An overflow valve protects a vacuum pump by its weight alone, on an axis leaning 45 degrees. This part is its body.

- Hold 35 mbar even without friction; open by 65 mbar with 13 N of friction. The seat's land runs from 120 to 132 mm diameter.
- The valve's other parts weigh 0.45 kg.
- Heights count from the seat. A rubber pad, 140 × 97 × 4 mm, lies under the body. A 112 mm plate with four M6 screws on a 70 mm circle clamps it, squeezing it by 0.6 mm.
- The top may reach 66 mm, to leave 30 mm of lift. The cover round it is 147 mm wide.
- Guide: two bushes, 23 mm outside and 20 mm long, on a 20 mm rod.
- Damper, pressing radially on the rod: a block 10 mm in diameter and 12 long, a spring 19 mm long as fitted, and an M12 × 16 cap screw.
- Water vapour, no lubricant.
- 400 a year.

The two pressures allow a valve of 6.9 to 8.7 kg. I choose 7.6 kg, which presses with 7.6 × 9.81 × cos 45° = 53 N, so the body must weigh about 7.15 kg.

In steel that is a disc 140 mm across and 60 mm high. It clears the cover by 3.5 mm and lifts 32 mm. Grey iron of this diameter would be about 65 mm high and leave under 27 mm. The body is turned from C45 bar and nickel plated against water vapour.

A 96 mm spigot under the disc centres the pad. It is 3.4 mm high, so the clamping plate stops on metal once the 4 mm pad is squeezed by 0.6. The disc backs the pad over the whole land.

The 23 mm bore takes one bush toward each end, which leaves the middle free. At mid-height a radial hole holds the damper: its 10.2 mm tapping drill runs on to the bore and guides the block, and a 20 mm counterbore sinks the screw's head.

The model, in OpenSCAD:

```openscad
// Valve weight. z = 0 is the disc's underside, where the pad lies, 4 mm above the seat.

$fn = 192;

PAD_T = 4;
PAD_BORE = 96;
PAD_SQUEEZE = 0.6;
WEIGHT_D = 140;
WEIGHT_H = 60;
PAD_STEP = PAD_T - PAD_SQUEEZE;
PAD_PCD = 70;
PAD_THREAD_L = 14;
ROD_D = 20;
BUSH_D = 23;
DAMPER_L = 12;
DAMPER_SCREW_L = 16;
DAMPER_THREAD_L = 19;
DAMPER_SEAT_D = 20;
DAMPER_SPRING_L = 19;
DAMPER_SEAT_R = ROD_D / 2 + DAMPER_L + DAMPER_SPRING_L + DAMPER_SCREW_L;
PITCH = [[3, 0.5], [5, 0.8], [6, 1], [8, 1.25], [12, 1.75], [16, 2]];
TAP_DRILL = [[5, 4.2], [6, 5], [8, 6.8], [12, 10.2], [16, 14]];

WEIGHT_CHAMFER = 2;
BUSH_CHAMFER = 0.5;
eps = 0.01;

module circle_of(d, n = 4, start = 45) {
    for (k = [0 : n - 1])
        rotate([0, 0, start + k * 360 / n])
            translate([d / 2, 0, 0])
                children();
}

// A seat on a round wall about the z axis, its z pointing outward.
module radial(r, angle, z) {
    rotate([0, 0, angle])
        translate([r, 0, z])
            rotate([0, 90, 0])
                children();
}

// A blind hole with the drill's point, down from z = 0.
module drilled(d, depth) {
    rotate_extrude()
        polygon([[0, 0], [d / 2, 0], [d / 2, -depth], [0, -depth - 0.3 * d]]);
}

// A blind tapped hole, drilled three pitches deeper than its thread.
module tapped(d, depth) {
    drilled(lookup(d, TAP_DRILL), depth + 3 * lookup(d, PITCH));
    translate([0, 0, -depth])
        cylinder(d = d, h = depth + eps);
}

// The turned weight with its pad step and chamfered bore.
module body() {
    rotate_extrude()
        polygon([
            [BUSH_D / 2 + BUSH_CHAMFER, -PAD_STEP],
            [PAD_BORE / 2, -PAD_STEP],
            [PAD_BORE / 2, 0],
            [WEIGHT_D / 2, 0],
            [WEIGHT_D / 2, WEIGHT_H - WEIGHT_CHAMFER],
            [WEIGHT_D / 2 - WEIGHT_CHAMFER, WEIGHT_H],
            [BUSH_D / 2 + BUSH_CHAMFER, WEIGHT_H],
            [BUSH_D / 2, WEIGHT_H - BUSH_CHAMFER],
            [BUSH_D / 2, -PAD_STEP + BUSH_CHAMFER]
        ]);
}

// The damper's seat, thread and tap drill, the last one open to the bore.
module damper_hole() {
    cylinder(d = DAMPER_SEAT_D, h = WEIGHT_D / 2);
    translate([0, 0, -DAMPER_THREAD_L])
        cylinder(r = 6, h = DAMPER_THREAD_L + 1);
    translate([0, 0, -DAMPER_SEAT_R])
        cylinder(d = lookup(12, TAP_DRILL), h = DAMPER_SEAT_R + 1);
}

difference() {
    body();
    circle_of(PAD_PCD)
        translate([0, 0, -PAD_STEP])
            rotate([180, 0, 0])
                tapped(6, PAD_THREAD_L);
    radial(DAMPER_SEAT_R, 90, WEIGHT_H / 2)
        damper_hole();
}
```
